Couples a robot's lifting shaft to its ball screw and guide. Datum: shaft axis, top of the shaft's bearing at z 0.
- Shaft bearing: 42 mm outside, 13 mm high; retaining plate on top, four M3 on a 50 mm circle.
- Ball nut, axis at x -70: flange top at z -15, body 39 mm across above it, four M5 threads on a 50 mm circle.
- Guide block: face at x -109.5, 44 mm wide, M5 threads at y ±16, z 3 and -47.
- Lower buffer: ring of 58 to 74 mm about the shaft, met at z -15.
- Room: 70 mm wide between pillar legs, up to z 14. At the lowest point a 62.5 mm pulley on the screw's axis reaches up to z -35. Its belt, as high as the pulley, runs off toward -x, with one run on each side of the guide block, 56 mm apart inside.
- Load: 870 N between shaft and screw, 450 mm stroke at 2.4 m/s; a fall of 20 kg onto the buffer.
- 400 a year.

Force and reaction are 70 mm apart, so 870 N gives 61 N m, which must reach the guide block. I mill the part from 6061-T6, light because it moves with the load.

A plate 15 mm deep joins shaft bearing and ball nut. A back plate, 6.5 mm thick, spreads the moment over the guide block's four screws. Two cheeks, 3.5 mm thick and rising 10 mm, stiffen the corner between them. The body is 58 mm wide, 6 mm clear of the legs each side.

Below the deck the back plate is narrowed to 44 mm, so it passes between the two runs of the pulley's belt, 6 mm clear on each side. Its root is 12.5 mm thick, but only down to z -33, just above the pulley's highest point. From there to z -53 it is 6.5 mm and passes beside the pulley.

The bearing rests on a 2 mm lip. The nose round it is 74 mm across, so it covers the whole buffer. Over the ball nut the deck is sunk 3 mm. The nut's 39.4 mm hole leaves play to centre it on the screw.

The model, in OpenSCAD:

```openscad
// Carriage. The top of its bearing on z = 0, the shaft's axis at the origin. The back plate and two cheeks lead the load's moment into the guide block.

$fn = 96;
eps = 0.01;

ARM2 = 475;
PITCH_3 = 0.5;
CLEAR_5 = 5.5;
FLOAT = 0.4;
SHAFT_BEARING = [25, 42, 13, 30.3];
CUSHION = [58, 74, 0, 18];
CARRIAGE_NOSE = 15;
CARRIAGE_W = 58;
CARRIAGE_DECK = 3;  // the deck over the ball nut lies so far under the bearing's top
CARRIAGE_LIP = 39;
CHEEK = [3.5, 10, 39];  // cheeks: thickness, height, end from the shaft
CHEEK_CORNER = 4.5;  // their inside corners
CARRIAGE_BACK = 6.5;  // back plate
CARRIAGE_TAB = [44, 53];  // the back plate's lower end: width and depth
TAB_ROOT = [12.5, 33];  // its thick root: thickness and depth
RETAINER_PCD = 50;
RETAINER_GAP = 0.1;
SCREW_X = 405;
BALL_NUT = [39, 37];
BALL_PCD = 50;
RAIL_X = 335.5;
GUIDE = [92.2, 44, 30];
GUIDE_PITCH = [50, 32];
GUIDE_Z = -22;

SPAN = ARM2 - SCREW_X;
CARRIAGE_TAIL = RAIL_X + GUIDE[2] - ARM2;
CARRIAGE_FRONT = CARRIAGE_TAIL + CARRIAGE_BACK;

cheek = CHEEK[0];
high = CHEEK[1];
end = CHEEK[2];
tab_w = CARRIAGE_TAB[0];
tab = CARRIAGE_TAB[1];
thick = TAB_ROOT[0];
root = TAB_ROOT[1];
front = CARRIAGE_FRONT;

side = [
    [CARRIAGE_TAIL, -tab], [front, -tab], [front, -root],
    [CARRIAGE_TAIL + thick, -root], [CARRIAGE_TAIL + thick, -CARRIAGE_NOSE],
    [SPAN, -CARRIAGE_NOSE], [SPAN, -RETAINER_GAP], [-end, -RETAINER_GAP],
    [-end, high], [CARRIAGE_TAIL, high]
];

// Blind holes are drilled three pitches deeper than their thread.
function drill_depth(pitch, thread) = thread + 3 * pitch;

module bolt_circle(pcd, n, start = 0) {
    for (k = [0 : n - 1])
        rotate(start + k * 360 / n) translate([pcd / 2, 0, 0]) children();
}

// A flat-bottomed hole, down from the origin.
module sunk(d, depth) {
    translate([0, 0, -depth]) cylinder(d = d, h = depth + eps);
}

// A blind tapped hole, down from the origin.
module tapped(d, pitch, thread) {
    sunk(d, thread);
    sunk(d - pitch, drill_depth(pitch, thread));
}

module oblong(w, h, r, x = 0, y = 0) {
    translate([x, y]) offset(r = r) square([w - 2 * r, h - 2 * r], center = true);
}

// An arm from the guide block, and a round nose as large as the lower buffer.
module carriage_outline() {
    offset(r = -8.5) offset(delta = 8.5) {
        translate([CARRIAGE_TAIL, -CARRIAGE_W / 2]) square([-CARRIAGE_TAIL, CARRIAGE_W]);
        circle(d = CUSHION[1]);
    }
}

module carriage() {
    difference() {
        intersection() {
            translate([0, 0, -tab - 1]) linear_extrude(tab + high + 2) carriage_outline();
            rotate([90, 0, 0]) linear_extrude(2 * SPAN, center = true) polygon(side);
        }

        // between the cheeks
        translate([0, 0, -RETAINER_GAP]) linear_extrude(2 * high)
            oblong(-front, CARRIAGE_W - 2 * cheek, CHEEK_CORNER, front / 2);
        translate([0, 0, -CARRIAGE_DECK]) linear_extrude(CARRIAGE_DECK)
            oblong(-end - front, CARRIAGE_W - 2 * cheek, CHEEK_CORNER, (front - end) / 2);

        // beside the back plate's lower end
        for (s = [-1, 1])
            translate([CARRIAGE_TAIL, s * (tab_w + SPAN) / 2, -CARRIAGE_NOSE - tab / 2])
                cube([2 * (thick + eps), SPAN, tab], center = true);

        // shaft bearing and its retainer
        sunk(SHAFT_BEARING[1], SHAFT_BEARING[2]);
        sunk(CARRIAGE_LIP, CARRIAGE_NOSE + eps);
        translate([0, 0, -RETAINER_GAP]) bolt_circle(RETAINER_PCD, 4, 45) tapped(3, PITCH_3, 8);

        // ball nut
        translate([-SPAN, 0, 0]) {
            sunk(BALL_NUT[0] + FLOAT, CARRIAGE_NOSE + eps);
            bolt_circle(BALL_PCD, 4, 45) sunk(CLEAR_5, CARRIAGE_NOSE + eps);
        }

        // guide block screws
        for (a = [-1, 1], b = [-1, 1])
            translate([front, b * GUIDE_PITCH[1] / 2, GUIDE_Z + a * GUIDE_PITCH[0] / 2])
                rotate([0, 90, 0]) sunk(CLEAR_5, CARRIAGE_BACK + eps);
    }
}

carriage();
```
